Please design the cover for the battery opening in the underside of a small site rover. The opening is 74 x 174 mm, in a flat aluminium floor.

From the opening's centre, x across and y along, the floor has ten M4 threads: x = ±46 at y = ±28 and ±84, and x = 0 at y = ±97. Stops 8 mm across, one round each screw, hold the cover 1.4 mm off the floor, and a sponge gasket fills that gap.

The battery rests on a foam pad on the cover. The pad presses down with about 80 N, and a jolt adds 90 N. Expect puddles, grit and scrapes.

The cover may reach x ±100 and y ±125. Nothing, screw heads of 2.2 mm included, may hang more than 10 mm below the floor. We need 40 a year.

A flat plate is enough: it has to stay flat between screws, press a gasket and carry a battery. I cut it by laser from 2.28 mm 5052 sheet, deburr it and anodise it black against wet and wear.

At 106 x 208 mm it overlaps the opening by 16 mm at the sides and 17 mm at the ends. That leaves the gasket a land on both sides of the screws. The corners are rounded to 10 mm.

Taking all 170 N in the middle of the 92 mm between the screw rows, the bending stress is 170 x 92 / 4 / 172 mm³ = 23 MPa. The sheet yields near 190 MPa, so it needs no ribs or folds.

The ten holes are 4.5 mm, plain and not countersunk, for button heads. Gap, sheet and heads together hang 5.9 mm below the floor.

CAD program (CadQuery, mm):

```python
"""Belly hatch."""

import cadquery as cq

THIN = 2.28
CLEAR = {2.5: 2.9, 3: 3.4, 4: 4.5, 5: 5.5, 6: 6.6}  # ISO 273, medium
HATCH, HATCH_SCREW_X, HATCH_SCREW_Y, HATCH_END_Y = (106, 208), 46, 56, 97
HATCH_SCREWS = [(s * HATCH_SCREW_X, k * HATCH_SCREW_Y) for s in (1, -1) for k in (-1.5, -0.5, 0.5, 1.5)] + [(0, s * HATCH_END_Y) for s in (1, -1)]

hatch = (
    cq.Workplane("XY")
    .rect(*HATCH)
    .extrude(THIN)
    .edges("|Z")
    .fillet(10)
    .faces(">Z")
    .workplane(origin=(0, 0, THIN))
    .pushPoints(HATCH_SCREWS)
    .hole(CLEAR[4])
)

result = hatch
```
